- Purpose: holds the clear window in front of a field robot's stereo camera, and covers the edge of the opening behind it.
- Datum: the camera's axis on the outer face of the robot's 2 mm front panel.
- Panel: opening 84.6 x 20.6 mm, with M3 threads 51 mm to the left and right.
- Window: 84 x 20 x 2 mm acrylic, which sits in the opening, flush with the panel.
- Camera: three eyes at -29, -13 and +21 mm along the opening, 5.5 mm behind the datum face. Each must see 35 degrees to every side.
- Room: a bumper begins 19 mm below the axis.
- Conditions: spray mist, washing, brushing leaves. The window gets scratched and must be replaceable from outside.
- 30 a year.

A flat frame does both jobs: the window is glued to its back, and two M3 screws hold it to the panel. A scratched window comes off with its frame.

I cut it from 2 mm mild steel by laser and powder coat it. Thin matters here, since the frame's front is then only 7.5 mm ahead of the eyes. At 35 degrees each eye needs 7.5 x tan 35 = 5.3 mm of free radius. The 70 x 13 mm round-ended slot gives 6.5 mm above and below, and 6 mm beyond the outermost eye.

The slot leaves 7 mm of the window's ends and 3.5 mm of its long sides for glue. Outside, the plate is 112 x 36 mm. It overlaps the panel's opening by nearly 8 mm above and below, and stays 1 mm clear of the bumper. The 3.4 mm holes stand 102 mm apart at mid-height, 5 mm from the plate's ends, and its four corners have 4 mm radii.

Two screws 102 mm apart can't press the bare faces tight, and washing water would creep behind the frame and through the 0.3 mm gap round the window to the camera. So the frame is bedded on the panel in a thin, unbroken bead of neutral-cure silicone round the opening and another round each screw hole, since the panel's threads are open to the inside, with a little under both screw heads. A thin blade frees it when the window is changed; the old silicone is then cleaned off the panel, and the new frame gets fresh beads.

CAD program (CadQuery, mm):

```python
"""Camera plate."""

import cadquery as cq

CLEAR = {3: 3.4, 4: 4.5, 5: 5.5, 6: 6.6, 8: 9, 10: 11}  # clearance holes; a tapped hole has its thread's size
PANEL_T = 2
CAMERA_PLATE = (112, 36)
CAMERA_PLATE_SCREWS = 102


def make_camera_plate():
    """It is bedded on the panel in neutral-cure silicone, round the opening and round each screw hole."""
    return (
        cq.Workplane("XY")
        .box(*CAMERA_PLATE, PANEL_T, centered=(True, True, False))
        .edges("|Z")
        .fillet(4)
        .cut(cq.Workplane("XY").slot2D(70, 13).extrude(PANEL_T))
        .cut(
            cq.Workplane("XY")
            .rarray(CAMERA_PLATE_SCREWS, 1, 2, 1)
            .circle(CLEAR[3] / 2)
            .extrude(PANEL_T)
        )
    )


result = make_camera_plate()
```
